Two upright frames form the walls of a toy tank's turret. This ring joins them at the foot and turns on a fixed base.

Datum: the turning axis and the ring's underside.
- Base: a flat disc of 27 mm radius. A collar 19.7 mm across stands up to 4.4 mm. Four spring pads push outward between 7.75 and 9.75 mm height, 10.25 mm from the axis when free. Barbs above them begin at 9.75 mm and reach 0.3 mm over a 20 mm bore.
- Frames: inner faces at y = ±20.1 mm. Friction pins come inward from them at x = ±8 mm, 9 mm high, for 4.8 mm holes. Their 6 mm collars need a 0.8 mm recess, and their lips open 12.85 mm from the axis.
- Turned by a child's fingers; it should look like a tank's turret race.
- Load: the whole tank lifted by its turret, 6.4 N.
- 50,000 a year.

The pads need a true surface to press on, so the hub's bore is straight at 20 mm over its top 2.5 mm and opens slightly below that, with a wide lead-in for snapping on. The hub ends at 9.5 mm, 0.25 mm under the barbs, which leaves the ring free to turn. I choose acetal, since it slides on the base all its life.

Two lugs rise to meet the frames. Each runs from 13.0 to 19.9 mm off the axis, so a pin's lips snap open just behind its inner face. Each has three holes in a row; the middle one stays free.

The rim has 56 teeth of module 1, 57.8 mm over the tips. They look right and give fingertips a grip. Inside them the ring is hollow, with a 1.6 mm top, and the lugs are cored from below, so no section is heavy enough to warp the bore. The moulding parts under the teeth, and slides form the lug holes.

CAD program (CadQuery, mm):

```python
"""Turntable ring. 56 teeth, with two lugs of three pin holes."""

import math
import cadquery as cq

PITCH = 8
HALF = PITCH / 2
SEAM = 0.1  # each element stays this far inside its grid cell
THICK = PITCH - 2 * SEAM  # a beam, along its holes
WIDE = 7.4  # a beam, across its holes
HOLE = 4.8
MOUTH = 6.2  # recess at each end of a pin hole, for collars and lips
LAND = 3.1  # half of the bore between the two mouths
STRAIGHT = 2.9  # length of a seat that grips without draft
DEEP_DRAFT = 0.7
WALL = 1.6
DECK_Z = 81
BACKLASH = 0.05
ADDENDUM = 0.9
DEDENDUM = 1.35
RING_TEETH, RING_MODULE = 56, 1
RING_BASE_THICK = 2
RING_HIGH = 4.5
RING_Z = DECK_Z + THICK / 2 + RING_BASE_THICK + SEAM
COLLAR_R = 10
RING_HUB = 9.5
TURRET_Y, CANNON_Z = 24, 112
TURRET_FOOT_Z = CANNON_Z - 2 * PITCH


def polar(radius, degrees):
    return radius * math.cos(math.radians(degrees)), radius * math.sin(math.radians(degrees))


def turned(*points):
    """A body of revolution about z through (radius, z) points."""
    return cq.Workplane("XZ").polyline(points).close().revolve(360, (0, 0, 0), (0, 1, 0))


def side_hole():
    """A pin hole that one slide cores from +y; the lug ends where its far mouth would begin."""
    return (
        cq.Workplane("XY")
        .polyline([(0, -HALF), (HOLE / 2, -HALF), (HOLE / 2, STRAIGHT - LAND), (HOLE / 2 + 0.05, LAND), (MOUTH / 2, LAND), (MOUTH / 2 + 0.05, HALF), (0, HALF)])
        .close()
        .revolve(360, (0, 0, 0), (0, 1, 0))
    )


def gear_outline(module, teeth):
    """Involute teeth of 20 degrees; one tooth points along +x."""
    pressure, pitch = math.radians(20), module * teeth / 2
    base, tip, root = pitch * math.cos(pressure), pitch + module * ADDENDUM, pitch - module * DEDENDUM
    middle = (root + tip) / 2

    def involute(angle):
        return math.tan(angle) - angle

    def half(r):
        return math.degrees((math.pi / 2 - BACKLASH / module) / teeth + involute(pressure) - involute(math.acos(base / r)))

    outline = cq.Workplane("XY").moveTo(*polar(root, -half(root)))
    for k in range(teeth):
        turn = 360 * k / teeth
        if k > 0:
            outline = outline.lineTo(*polar(root, turn - half(root)))
        outline = (
            outline.threePointArc(polar(middle, turn - half(middle)), polar(tip, turn - half(tip)))
            .lineTo(*polar(tip, turn + half(tip)))
            .threePointArc(polar(middle, turn + half(middle)), polar(root, turn + half(root)))
        )
    return outline.close()


RING_LUG_Y, RING_LUG_Z = TURRET_Y - PITCH, TURRET_FOOT_Z - RING_Z

part = gear_outline(RING_MODULE, RING_TEETH).extrude(RING_HIGH)
part = part.cut(turned((COLLAR_R + 1.6, 0), (25, 0), (25, RING_HIGH - WALL), (COLLAR_R + 1.6, RING_HIGH - WALL)))
part = part.union(turned((0, RING_HIGH), (COLLAR_R + 1.6, RING_HIGH), (COLLAR_R + 1.5, RING_HUB), (0, RING_HUB)))
part = part.cut(turned((0, 0), (COLLAR_R + 0.5, 0), (COLLAR_R + 0.12, 1), (COLLAR_R, RING_HUB - 2.5), (COLLAR_R, RING_HUB), (0, RING_HUB)))

lugs = (
    cq.Workplane("XY", origin=(0, 0, RING_HIGH))
    .rarray(1, 2 * RING_LUG_Y + 0.9, 1, 2)
    .rect(2 * PITCH + WIDE + 0.2, THICK - 0.9)
    .extrude(RING_LUG_Z + WIDE / 2 - RING_HIGH, taper=DEEP_DRAFT)
)
part = part.union(lugs).faces(">Z").edges("|Y").chamfer(1.5)

pockets = (
    cq.Workplane("XY", origin=(0, 0, RING_HIGH - WALL))
    .rarray(1, 2 * RING_LUG_Y + 0.9, 1, 2)
    .rect(2 * PITCH + 4.4, 3.8)
    .extrude(2.4, taper=2)
)
part = part.cut(pockets)

for x in (-PITCH, 0, PITCH):
    pin_hole = side_hole().translate((x, RING_LUG_Y, RING_LUG_Z))
    part = part.cut(pin_hole).cut(pin_hole.mirror("XZ"))

result = part
```
